- Base on the back of a right hand: carries four finger drives and passes their thrust to two straps.
- Datum: x from the knuckles to the elbow, thumb at −y, z from mid-hand. The hand's back is at z 10, under 2 mm of foam.
- Drives: four lanes 5° apart, meeting at x 252, standing at z 16.5. In each lane, M2.5 screws from below at (20, −6.7) and (82, −2.5), and teeth 1.5 × 6 × 2 mm at (34, 5) and (74, 0). Thrust is 38 N each, both ways.
- Palm strap 12 mm wide at x 24, y ±44.5, with two rows of holes at x 24 ± 2.7; wrist strap 10 mm at x 97, y ±31.5. Both button at z 7.5 on the thumb side and z 20 opposite.
- Motor cap: M2.5 at (95, −31.8) and (88, 32.6), z 26.
- Lead clamp: M2.5 at (131, ±19.5), z 20.
- Thumb plate below the thumb side: four M2.5 screws from above, every 12 mm from x 46 to 82, y −40.4 to −34.0. It takes 27 N from the thumb at z −65.
- 40 a year.

The deck must hold many fixings at odd angles in a light piece. At 40 a year I print it in PA12 powder, with heat-set inserts for the cap and clamp.

The floor is 4.5 mm thick under teeth and screws, and pocketed to 1.6 mm between them to save mass. The drives' teeth stand in blind slots 2.3 mm deep, with 0.15 mm of play a side, so they take the thrust if the screws slip. If one tooth takes all 38 N on the 6 × 1.3 mm left between chamfers, its face bears 5 MPa.

The thumb-side wall is 3 mm thicker than its fellow. At the first plate screw that makes 7.3 mm; 4.3 mm could not hold the 5.7 mm countersink.

Studs for the straps sit on two tabs under the thumb side. Hooks on the opposite wall take the tails, where the helper can reach them. A tongue behind the drives carries the lead clamp on two bosses.

The part in build123d (millimetres):

```python
"""Deck."""

import math
from types import SimpleNamespace
from build123d import *

FAN_RADIUS, FAN_ANGLE = 252, 5  # the fingers' planes meet this far behind the knuckles
PALM_HALF = 44.5
FANS = [Pos(FAN_RADIUS, 0, 0) * Rot(0, 0, (1.5 - k) * FAN_ANGLE) * Pos(-FAN_RADIUS, 0, 0) for k in range(4)]
BAND_T = 1.5
STUD = SimpleNamespace(d=2.5, hole=3.3, head=4, pitch=5, end=4, rise=2.6)
STUD_HEAD_T, STUD_TOE = 1.1, 1.2  # the toe reaches over the band on the side that pulls
PALM_STRAP_X = 24
PALM_STRAP_WIDTH = 12
PALM_ROW = 2.7
PALM_STUD_Z = 20
WRIST_STRAP_X = 97
WRIST_HALF = 31.5
TAB_T, TAB_UNDER, TAB_STUD_Z = 2.5, 4, 7.5  # on the thumb side both straps button on tabs under the deck
ARM_STRAP_WIDTH = 10
FRAME_GAP = 0.45
FRAME_SCREWS, FRAME_TEETH, TOOTH, TOOTH_PLAY = ((20, -6.7), (82, -2.5)), ((34, 5), (74, 0)), (1.5, 6, 2), 0.15
DECK_Z, DECK_T, WALL_TOP, DECK_X, DECK_HALF, NOSE_X = 12, 4.5, 26, (13, 103), (45, 34.2), -3
DECK_TOP, THUMB_WALL = DECK_Z + DECK_T, 3  # the thumb-side wall is this much thicker, and carries the thumb plate
SEAMS_Z, SEAM = (14.6, 18.6, 22.6), (0.7, 1.6)  # the walls' layers: depth and width of the seams
TONGUE_END, TONGUE_HALF = 140, 23
DECK_POCKETS, TONGUE_POCKET, DECK_SKIN, DECK_RIM = ((40, 66), (89, 100)), (103, 124), 1.6, 3  # the floor keeps its depth under the drives' teeth and screws
INSERT_D = 3.5
INSERT_LENGTH = 4
BOSS_D = 7
SCREW_HOLE = 2.9
SINK_D = 5.7
CAP_X = (86, 111)
CAP_SCREWS = ((95, -31.8), (88, 32.6))
CLAMP_X = 131
CLAMP_SCREWS = (-19.5, 19.5)
PLATE_SCREWS_X = (46, 58, 70, 82)
PLATE_SCREW_IN = 3.6
PLATE_SCREW_Z = 24
LEAD_IN = 0.4  # at the mouths of square pockets
CUT = Mode.SUBTRACT
FROM_BASE = (Align.CENTER, Align.CENTER, Align.MIN)
FROM_TOP = (Align.CENTER, Align.CENTER, Align.MAX)
X, Y, Z = Vector(1, 0, 0), Vector(0, 1, 0), Vector(0, 0, 1)


def level(z):
    return Plane.XY.offset(z)


def outline(*corners):
    """A polygon through (u, v), or (u, v, radius) where the corner is rounded."""
    with BuildSketch() as sketch:
        Polygon(*[c[:2] for c in corners], align=None)
        for u, v, radius in (c for c in corners if len(c) == 3 and c[2]):
            fillet(sketch.vertices().sort_by_distance((u, v, 0))[0], radius)
    return sketch.sketch


def block(x, y, z, mode=Mode.ADD):
    with Locations((sum(x) / 2, sum(y) / 2, sum(z) / 2)):
        Box(*[abs(b - a) for a, b in (x, y, z)], mode=mode)


def boss(at, along, d, height, mode=Mode.ADD):
    with Locations(Plane(at, z_dir=along)):
        Cylinder(d / 2, height, align=FROM_BASE, mode=mode)


def bore(at, along, d, depth, lead_in=0.0):
    boss(at, along, d, depth, CUT)
    if lead_in:
        with Locations(Plane(at, z_dir=along)):
            Cone(d / 2 + lead_in, d / 2, lead_in, align=FROM_BASE, mode=CUT)


def mouth(face, length, width, lead_in=LEAD_IN):
    """The lead-in of a square pocket in this face."""
    with BuildSketch(face) as rim:
        Rectangle(length + 2 * lead_in, width + 2 * lead_in)
    extrude(rim.sketch, -lead_in, taper=45, mode=CUT)


def insert_hole(at, along):
    bore(at, along, INSERT_D, INSERT_LENGTH + 1)


def countersunk_hole(at, along, depth):
    bore(at, along, SCREW_HOLE, depth, (SINK_D - SCREW_HOLE) / 2)


def stud(at, along, head=STUD.head, layers=1, toe=STUD_TOE):
    """A stud on which a band is buttoned, with a chamfered root. The toe of its head points upward."""
    neck = layers * (BAND_T + 0.1)
    with Locations(Plane(at, z_dir=along)):
        Cylinder(STUD.d / 2, neck, align=FROM_BASE)
        Cone(STUD.hole / 2, STUD.d / 2, (STUD.hole - STUD.d) / 2, align=FROM_BASE)
    with BuildSketch(Plane(Vector(at) + along * neck + Z * toe / 2, x_dir=Z if toe else X, z_dir=along)) as top:
        if toe:
            SlotCenterToCenter(toe, head)
        else:
            Circle(head / 2)
    extrude(top.sketch, STUD_HEAD_T, taper=30)


def hook(at, along):
    """A stud whose head is no wider than its neck."""
    stud(at, along, STUD.d)


def span(pair):
    return pair[1] - pair[0]


def wall_out(x):
    return DECK_HALF[0] + (x - DECK_X[0]) * span(DECK_HALF) / span(DECK_X)


def wall_in(x):
    return (FAN_RADIUS - x) * math.tan(math.radians(2 * FAN_ANGLE)) + FRAME_GAP


def plan(half, x0, x1, corner=0, near=0.0):
    """A taper between two stations; half gives its half width at any x, and the thumb side may stand further out."""
    return outline((x0, -half(x0) - near), (x1, -half(x1) - near, corner), (x1, half(x1), corner), (x0, half(x0)))


def floor_plan(half, inset=0.0):
    front, rear = DECK_X[0] + 1 + inset, DECK_X[1] - inset
    edge = [(front, half(front) - inset), (rear, half(rear) - inset), (rear + 6, TONGUE_HALF - inset, 4), (TONGUE_END - inset, TONGUE_HALF - inset, 5)]
    return outline(*[(x, -y, *r) for x, y, *r in edge], *reversed(edge))


WRIST_POCKET = (WRIST_STRAP_X - ARM_STRAP_WIDTH / 2 - 0.5, CAP_X[1])
PALM_X, WRIST_X = ((x - width / 2, x + width / 2) for x, width in ((PALM_STRAP_X, PALM_STRAP_WIDTH), (WRIST_STRAP_X, ARM_STRAP_WIDTH)))
PLATE_SEATS = [Pos(x, -wall_in(x) - PLATE_SCREW_IN, DECK_Z) for x in PLATE_SCREWS_X]


def sunk_hole(x, y, head_z, top, under):
    """For a countersunk screw whose head lies below the surface."""
    bore((x, y, head_z), Z, SINK_D, top - head_z)
    countersunk_hole((x, y, head_z), -Z, head_z - under)


with BuildPart() as part:
    with BuildSketch(level(DECK_Z)):
        add(plan(wall_out, NOSE_X, DECK_X[1], 2, THUMB_WALL))
        add(plan(wall_in, NOSE_X, DECK_X[1]), mode=CUT)
    extrude(amount=WALL_TOP - DECK_Z)
    with BuildSketch(Plane.XZ):
        Polygon((NOSE_X, DECK_TOP), (DECK_X[0] - 2, WALL_TOP), (NOSE_X, WALL_TOP), align=None)
    extrude(amount=60, both=True, mode=CUT)
    for hand, out in ((-1, THUMB_WALL), (1, 0)):
        rear, front = (Vector(x, hand * (wall_out(x) + out), 0) for x in reversed(DECK_X))
        with BuildSketch(Plane(rear, x_dir=Z, z_dir=front - rear)):
            with Locations(*[(z, 0) for z in SEAMS_Z]):
                Polygon((-SEAM[1] / 2, 0), (0, -SEAM[0]), (SEAM[1] / 2, 0), (0, SEAM[0]), align=None)
        extrude(amount=DECK_X[1] - NOSE_X + 2, mode=CUT)
    with BuildSketch(level(DECK_Z)):
        add(floor_plan(lambda x: wall_in(x) + 0.5))
    extrude(amount=DECK_T)
    with BuildSketch(level(DECK_TOP)):
        for front, rear in DECK_POCKETS:
            add(plan(lambda x: wall_in(x) - DECK_RIM, front, rear, 2))
        add(plan(lambda x: TONGUE_HALF - DECK_RIM, *TONGUE_POCKET, 2))
    extrude(amount=DECK_SKIN - DECK_T, mode=CUT)
    # The straps: hooks on the far wall, and studs on two tabs under the thumb-side wall
    block(PALM_X, (PALM_HALF - TAB_T, PALM_HALF), (DECK_Z, WALL_TOP))
    block(WRIST_POCKET, (WRIST_HALF, PALM_HALF), (DECK_Z, WALL_TOP), CUT)
    for x, half in ((PALM_X, PALM_HALF), (WRIST_X, WRIST_HALF)):
        block(x, (-half, TAB_T - half), (TAB_UNDER, DECK_Z))
    for x, half in ((PALM_STRAP_X - PALM_ROW, PALM_HALF), (PALM_STRAP_X + PALM_ROW, PALM_HALF), (WRIST_STRAP_X, WRIST_HALF)):
        stud((x, -half, TAB_STUD_Z), -Y)
        hook((x, half, PALM_STUD_Z), Y)
    # Each drive has two screws, and two blind slots for its teeth
    for fan in FANS:
        for x, y in FRAME_SCREWS:
            countersunk_hole((fan * Pos(x, y, DECK_Z)).position, Z, DECK_T)
    with Locations(*[fan * Pos(x, y, DECK_TOP) for fan in FANS for x, y in FRAME_TEETH]):
        Box(*[size + 2 * TOOTH_PLAY for size in TOOTH], align=FROM_TOP, mode=CUT)
    for place in [fan * Pos(x, y, DECK_TOP) for fan in FANS for x, y in FRAME_TEETH]:
        mouth(Plane(place), *[size + 2 * TOOTH_PLAY for size in TOOTH[:2]])
    for x, y in CAP_SCREWS:
        insert_hole((x, y, WALL_TOP), -Z)
    for y in CLAMP_SCREWS:
        boss((CLAMP_X, y, DECK_TOP), Z, BOSS_D, 3.5)
        insert_hole((CLAMP_X, y, DECK_TOP + 3.5), -Z)
    for seat in PLATE_SEATS:
        sunk_hole(seat.position.X, seat.position.Y, PLATE_SCREW_Z, WALL_TOP, DECK_Z)

result = part.part
```
